This lever turns the pull of a link into the tipping of a parcel tray.

Requirements, with the hinge shaft's axis as centre and distances along the shaft from its middle:
- The shaft is 14 mm h9, with a 5 mm cross hole at 116 mm, square to the lever's direction. A 5 × 24 mm spring pin goes there.
- The link's ball is centred 83 mm from the axis. It is 9 mm wide and ends at 106 mm.
- An M6 × 25 bolt clamps the ball on a hardened spacer, 12 mm in diameter and 6 mm long, which must not shift sideways.
- A bearing block begins at 124 mm.
- The chassis lies 103 mm below the axis, and the lever passes straight down in its swing.
- The link pulls with up to 422 N if the tray jams in mid-stroke.

3,000 are needed each year, for dry indoor use.

The jam load is 422 N × 83 mm = 35 N m, and it enters through one small pin. That calls for steel rather than aluminium. I cut the lever from 12 mm C45 plate, ream its bore to 14.03 mm and zinc plate it with the bore masked.

The hub is 24 mm across, as long as the spring pin. The 5 mm pin hole crosses it square to the arm, so the pin can be driven in from the side. Pressure on the pin's seats is about 1,840 N on 5 × 5 mm, or 74 MPa.

The sides taper from the hub to an 18 mm round end. That end reaches 92 mm from the axis and clears the chassis by 11 mm.

An 11.96 mm seat, 2 mm deep, grips the spacer, so side load does not rest on the bolt's thread. Below it remain 10 mm of M6 thread. The lever then lies from 110 to 122 mm, 2 mm clear of the bearing block.

CAD program (FreeCAD, mm):

```python
"""Tilt lever, drawn along X from the shaft's axis. Z = 0 is its face at 122 mm along the shaft, and Z points back to the shaft's middle."""

import math
import FreeCAD as App
import Part
from FreeCAD import Vector


def polar(r, degrees, x=0, y=0):
    return Vector(x + r * math.cos(math.radians(degrees)), y + r * math.sin(math.radians(degrees)), 0)


PIN_D = 14
ARM_HUB_D = 24
PIN_BORE = PIN_D + 0.03
LEVER = 83
LEVER_T = 12
LEVER_END_D = 18
SPACER_D = 12
SPACER_SUNK = 2
SPACER_SEAT = SPACER_D - 0.04


def lever_outline():
    hub, end = ARM_HUB_D / 2, LEVER_END_D / 2
    flank = math.degrees(math.acos((hub - end) / LEVER))
    edges = [
        Part.Arc(polar(hub, flank), Vector(-hub, 0, 0), polar(hub, -flank)).toShape(),
        Part.LineSegment(polar(hub, -flank), polar(end, -flank, LEVER)).toShape(),
        Part.Arc(polar(end, -flank, LEVER), Vector(LEVER + end, 0, 0), polar(end, flank, LEVER)).toShape(),
        Part.LineSegment(polar(end, flank, LEVER), polar(hub, flank)).toShape(),
    ]
    return Part.Face(Part.Wire(edges))


SPRING_PIN_D = 5  # nominal diameter: that of the drilled hole

lever = lever_outline().extrude(Vector(0, 0, LEVER_T))
lever = lever.cut(Part.makeCylinder(PIN_BORE / 2, LEVER_T + 2, Vector(0, 0, -1)))
lever = lever.cut(Part.makeCylinder(3, LEVER_T + 2, Vector(LEVER, 0, -1)))  # M6
lever = lever.cut(Part.makeCylinder(SPACER_SEAT / 2, SPACER_SUNK + 1, Vector(LEVER, 0, LEVER_T - SPACER_SUNK)))
lever = lever.cut(
    Part.makeCylinder(SPRING_PIN_D / 2, 2 * ARM_HUB_D, Vector(0, -ARM_HUB_D, LEVER_T / 2), Vector(0, 1, 0))
)

result = lever
Part.show(result)
```
